The front axle of a tracked robot moves 2 mm each way, fore and aft, to tension its belt, and this piece holds the axle's inner bearing while it moves and once it is clamped. It lies on the outer face of a 4 mm chassis wall; take that face and the axle's middle position as datum. The 20 × 37 × 9 mm bearing starts 2 mm inside the wall, in a slot that guides it, and a 25 × 35 × 4 mm seal runs on a shaft collar from 7 to 13 mm outside. A turning tube begins at 13.5 mm. The wall has M5 threads 13.7 mm fore and aft and 37.6 mm above and below the axle. An M5 draw bolt comes from a lug 38 mm ahead, 5 mm off the wall, and a belt rail lies 59 mm below the axle. The worm drive pushes with up to 2.8 kN either way, the belt with 0.3 kN rearward. Grit is about; four a year.

Bearing and seal must move together, so one 12 mm block of 6061 houses both: a seat 7 mm deep from the wall side, a 1 mm lip, and a 4 mm seat for the seal. The block ends 1.5 mm short of the turning tube. The bearing's other 2 mm stay in the wall's slot, which fixes the height.

The outline is laser-cut, 42 × 90 mm, with a round boss of 48 mm about the bearing and a 16 mm nose. The nose ends at 35 mm, which leaves 3 mm to the lug and so 1 mm at full travel. It is tapped M5 for the draw bolt.

Four slots allow 2 mm each way round the clamp screws. At 5 kN a screw and friction 0.15 they hold 3.0 kN. Forward the drive pushes 2.8 − 0.3 = 2.5 kN, a thin margin; rearward the draw bolt helps.

The part in FreeCAD (millimetres):

```python
"""Inner take up."""

import math
import FreeCAD as App
import Part
from FreeCAD import Vector

THREAD_PITCH = {2.5: 0.45, 3: 0.5, 4: 0.7, 5: 0.8, 6: 1}
CLEARANCE = {2.5: 2.9, 3: 3.4, 4: 4.5, 5: 5.5, 6: 6.6}
SEAT_GRIP = 0.02
LEAD_IN = 0.4
PLATE_T = 4
TAKE_UP = 2
TAKE_UP_R = 40
INNER_TAKE_UP = dict(size=(42, 90), thickness=12, angle=70, nose=35)
TAKE_UP_BOSS_D = 48
TAKE_UP_NOSE_W = 16
DRAW_LUG = (10, 32)
WALL_Y = 48
SHAFT_BEARING, SHAFT_BEARING_Y, SHAFT_SEAL = (20, 37, 9), 50, (25, 35, 4)  # 6904 and lip seal
SHAFT_LIP_D = 32
PX = Vector(1, 0, 0)
PZ = Vector(0, 0, 1)


def polar(radius, angle, about=(0, 0)):
    return about[0] + radius * math.cos(math.radians(angle)), about[1] + radius * math.sin(math.radians(angle))


def drill(shape, d, mouth, into, depth):
    return shape.cut(Part.makeCylinder(d / 2, depth, mouth, into))


def tap(shape, m, mouth, into, depth):
    """A blind thread, drilled two pitches deeper."""
    shape = drill(shape, m, mouth, into, depth)
    return drill(shape, round(m - THREAD_PITCH[m], 2), mouth, into, depth + 2 * THREAD_PITCH[m])


def lead_in(shape, d, mouth, into):
    return shape.cut(Part.makeCone(d / 2 + LEAD_IN, d / 2, LEAD_IN, mouth, into))


def slot(x, y, length, width, height):
    """A slot along x, with its length between the centres of its ends."""
    a, r = length / 2, width / 2
    p1, p2 = Vector(x - a, y - r, 0), Vector(x + a, y - r, 0)
    p3, p4 = Vector(x + a, y + r, 0), Vector(x - a, y + r, 0)
    wire = Part.Wire([
        Part.LineSegment(p1, p2).toShape(),
        Part.Arc(p2, Vector(x + a + r, y, 0), p3).toShape(),
        Part.LineSegment(p3, p4).toShape(),
        Part.Arc(p4, Vector(x - a - r, y, 0), p1).toShape(),
    ])
    return Part.Face(wire).extrude(Vector(0, 0, height))


WALL_OUT = WALL_Y + PLATE_T


def clamp_screws(take_up):
    return [polar(e * TAKE_UP_R, k * take_up["angle"]) for e in (1, -1) for k in (1, -1)]


def take_up_block(take_up):
    """A bearing housing with slots for its clamp screws; the draw bolt goes into its nose, on +x."""
    width, length = take_up["size"]
    height = take_up["thickness"]
    body = Part.makeBox(width, length, height, Vector(-width / 2, -length / 2, 0))
    corners = [e for e in body.Edges if abs(e.CenterOfMass.z - height / 2) < 1e-6]
    body = body.makeFillet(7, corners)
    boss = Part.makeCylinder(TAKE_UP_BOSS_D / 2, height)
    nose = Part.makeBox(take_up["nose"], TAKE_UP_NOSE_W, height, Vector(0, -TAKE_UP_NOSE_W / 2, 0))
    body = body.fuse(boss).fuse(nose).removeSplitter()
    for x, y in clamp_screws(take_up):
        body = body.cut(slot(x, y, 2 * TAKE_UP, CLEARANCE[5], height))
    return tap(body, 5, Vector(take_up["nose"], 0, DRAW_LUG[0] / 2), -PX, 10)


thickness = INNER_TAKE_UP["thickness"]
under = Vector(0, 0, 0)
top = Vector(0, 0, thickness)

block = take_up_block(INNER_TAKE_UP)
block = drill(block, SHAFT_LIP_D, under, PZ, thickness)
block = drill(block, SHAFT_BEARING[1] - SEAT_GRIP, under, PZ, SHAFT_BEARING_Y + SHAFT_BEARING[2] - WALL_OUT)
block = drill(block, SHAFT_SEAL[1], top, -PZ, SHAFT_SEAL[2])
block = lead_in(block, SHAFT_BEARING[1] - SEAT_GRIP, under, PZ)
block = lead_in(block, SHAFT_SEAL[1], top, -PZ)

result = block.removeSplitter()
Part.show(result)
```
